- Carries one drive wheel of a 6 kg robot and passes the gearmotor's torque to it: 0.45 N m in service, 1.5 at stall.
- Datum: the motor's mounting face; sizes run outward along the axis.
- Motor: boss up to 6; D shaft 6 across (5.5 over the flat, which starts at 8), ending at 21. The shaft must not carry the wheel's weight.
- Two ball bearings, bore 10, side by side from 13.5 to 25.5. Their inner rings are 13.8 across outside. Inboard of them the room is 18 across, back to 6.5, where a fixed ring narrows it to 12.
- Wheel's steel bush, from 25.5 to 41: bore 10 with two flats 8.04 apart. An M5 screw and washer on the end must clamp it against the bearings.
- Indoors; 6,000 a year.

The shaft has to turn this piece without carrying it, so its bore is loose: a D of 6.08 on a 6 mm shaft. The first 5.5 mm are opened to 6.5, and the flats meet over the last 8.5 mm of the shaft.

A collar of 13 stops against the inner ring, just inside its 13.8. From there a 10 mm journal runs through both bearings and the bush. Two flats, 7.9 across, take the torque into the wheel. The axle ends at 40.5, half a millimetre short of the bush, so the end screw clamps the bush and not the axle. Around the M5 hole the flatted part sees under 20 MPa at 1.5 N m.

The D is broached. Its 5 mm pilot runs on until it meets the screw's hole, which gives the chips somewhere to go. Free-cutting steel suits turning from both ends, broaching and milling, and blackening is enough indoors.

The collar starts at 7, which leaves 0.5 mm to the fixed ring. Started at 6.5, just where that ring narrows to 12, the turning axle would have no gap there and would rub.

The part in CadQuery (millimetres):

```python
"""Axle.

z runs outward from the axle's inner end, which lies 7 out from the motor's mounting face.
AXLE_END and the constants ending in _X count from the middle of the robot, where that face is at 87.
"""

import math

import cadquery as cq

CHEEK_X = 91
MOTOR_SHAFT = 6
BEARING_BORE = 10
BEARING_W = 6
PILOT_L = 9.5
BEARING_X = CHEEK_X + PILOT_L  # a pair side by side carries the wheel, so that the motor's shaft only turns it
HUB_BUSH_X = BEARING_X + 2 * BEARING_W
HUB_BUSH_L = 15.5
AXLE_X, AXLE_END, AXLE_COLLAR, AXLE_FLATS = 94, HUB_BUSH_X + HUB_BUSH_L - 0.5, 13, 8  # the first leaves 0.5 between the collar and the fixed ring
AXLE_MOUTH, AXLE_MOUTH_L, AXLE_BORE_L, AXLE_DRILL, AXLE_DRILL_L = 6.5, 5.5, 14.5, 5, 20.5  # the D bore floats on the motor's shaft; its pilot runs on into the screw's hole, for the chips
AXLE_TAP = 5
AXLE_TAP_L = 10
AXLE_ACROSS = AXLE_FLATS - 0.1  # over the axle's flats, which slide into those of the hub bush
FLATS_X = HUB_BUSH_X - 0.5
SHAFT_FLAT = 2.5


def lathe(points):
    """A solid of revolution about z through (radius, z) points."""
    return cq.Workplane("XZ").polyline(points).close().revolve(360, (0, 0), (0, 1))


def axle_bore():
    return flatted(MOTOR_SHAFT + 0.08, SHAFT_FLAT + 0.05)


def flatted(d, flat):
    """A round outline with a flat toward -x."""
    y = math.sqrt((d / 2) ** 2 - flat**2)
    return cq.Workplane("XY").moveTo(-flat, -y).threePointArc((d / 2, 0), (-flat, y)).close()


seat, length, r, mouth = BEARING_X - AXLE_X, AXLE_END - AXLE_X, BEARING_BORE / 2, AXLE_MOUTH / 2
axle = lathe([(0, 0), (AXLE_COLLAR / 2 - 0.5, 0), (AXLE_COLLAR / 2, 0.5), (AXLE_COLLAR / 2, seat), (r, seat), (r, length - 0.5), (r - 0.5, length), (0, length)])

drill = AXLE_DRILL / 2
axle = axle.cut(lathe([(0, 0), (mouth + 0.4, 0), (mouth, 0.4), (mouth, AXLE_MOUTH_L), (drill, AXLE_MOUTH_L + 0.3), (drill, AXLE_DRILL_L), (0, AXLE_DRILL_L + 0.9)]))
axle = axle.cut(axle_bore().extrude(AXLE_BORE_L))

tap, drill, end = AXLE_TAP / 2, 2.1, length - AXLE_TAP_L
axle = axle.cut(lathe([(0, length), (tap, length), (tap, end), (drill, end), (drill, end - 3), (0, end - 3.75)]))

flats = (
    cq.Workplane("XY", origin=(0, 0, FLATS_X - AXLE_X))
    .rarray(AXLE_ACROSS + 8, 1, 2, 1)
    .rect(8, 16)
    .extrude(AXLE_END - FLATS_X)
)
axle = axle.cut(flats)

result = axle
```
